Between a barista robot arm and a café counter lies this one part, which holds the arm against tilting and turning moments of up to 140 N m. Measured from the arm's axis, x forward, the arm's 126 mm foot is screwed down from above with M5 screws on a 110 mm circle at 0, 60, 120, 240 and 300°; the counter has M6 holes at x = ±58 mm and, from site to site, 50 to 60 mm to either side; and a loose plug hood is located by two 3 mm pins at x = −64, y = ±36 mm. The counter is wet and wiped daily, a cable hole that begins 85 mm behind the axis must stay open, and 1,500 are needed a year.

Water and daily wiping call for stainless steel, and a flat part with slots suits laser cutting. I take 304, 8 mm thick, so that the M5 threads are 1.6 diameters deep.

The counter's holes vary only across the arm, so four slots of 28 × 6.6 mm run that way and let the bolts sit 43 to 65 mm from the centre line. The outline is 140 × 176 mm. Tilting about the front edge, 70 mm ahead of the axis, pulls each rear bolt with 140 / 0.128 / 2 = 547 N, which M6 carries easily. The rear edge stops 15 mm short of the cable hole.

The threads and the two pin holes are drilled after cutting. The pin holes are reamed to 2.98 mm, so the 3 mm pins press in. The plate has no slots but the bolts' four, since on a wet counter each slot is a pit 8 mm deep that a cloth doesn't clear. The bolt slots stay open beside the M6 heads, so they are filled with silicone sealant once the bolts are tight.

Laser cutting leaves every edge sharp, and hands wipe along the plate daily. The upper edges of the outline therefore get a 0.5 mm chamfer after cutting.

The part in FreeCAD (millimetres):

```python
"""Mounting plate."""

import math

import FreeCAD as App
import Part
from FreeCAD import Vector

PRESS = 0.02
DOWEL_TIGHT = 3 - PRESS
FOOT_PCD = 110
FOOT_ANGLES = (0, 60, 120, 240, 300)
FOOT_THREAD = 5
MOUNT_L, MOUNT_W, MOUNT_T, MOUNT_EDGE = 140, 176, 8, 0.5
MOUNT_CORNER = 4
BOLT_SLOTS, BOLT_SLOT = (116, 108), (28, 6.6)
HOOD_PINS = [(-64, -36), (-64, 36)]


def corners(spacing, z):
    return [Vector(x * spacing[0] / 2, y * spacing[1] / 2, z) for x in (-1, 1) for y in (-1, 1)]


def foot_circle(pcd, z):
    return [
        Vector(pcd / 2 * math.cos(math.radians(angle)), pcd / 2 * math.sin(math.radians(angle)), z)
        for angle in FOOT_ANGLES
    ]


def hood_pins(z):
    return [Vector(x, y, z) for x, y in HOOD_PINS]


def through_hole(place, d):
    return Part.makeCylinder(d / 2, MOUNT_T + 2, place + Vector(0, 0, 1), Vector(0, 0, -1))


def bolt_slot(place):
    """A slot through the plate, long along y."""
    length, width = BOLT_SLOT
    r = width / 2
    h = length / 2 - r
    outline = Part.Wire([
        Part.LineSegment(Vector(r, -h, 0), Vector(r, h, 0)).toShape(),
        Part.Arc(Vector(r, h, 0), Vector(0, h + r, 0), Vector(-r, h, 0)).toShape(),
        Part.LineSegment(Vector(-r, h, 0), Vector(-r, -h, 0)).toShape(),
        Part.Arc(Vector(-r, -h, 0), Vector(0, -h - r, 0), Vector(r, -h, 0)).toShape(),
    ])
    slot = Part.Face(outline).extrude(Vector(0, 0, MOUNT_T + 2))
    return slot.translated(place + Vector(0, 0, -MOUNT_T - 1))


plate = Part.makeBox(MOUNT_L, MOUNT_W, MOUNT_T, Vector(-MOUNT_L / 2, -MOUNT_W / 2, -MOUNT_T))
upright = [e for e in plate.Edges if abs(e.CenterOfMass.z + MOUNT_T / 2) < 0.01]
plate = plate.makeFillet(MOUNT_CORNER, upright)
rim = [e for e in plate.Edges if abs(e.CenterOfMass.z) < 0.01]
plate = plate.makeChamfer(MOUNT_EDGE, rim)  # hands wipe along the rim

cutters = [bolt_slot(p) for p in corners(BOLT_SLOTS, 0)]
cutters += [through_hole(p, FOOT_THREAD) for p in foot_circle(FOOT_PCD, 0)]
cutters += [through_hole(p, DOWEL_TIGHT) for p in hood_pins(0)]

result = plate.cut(cutters)
Part.show(result)
```
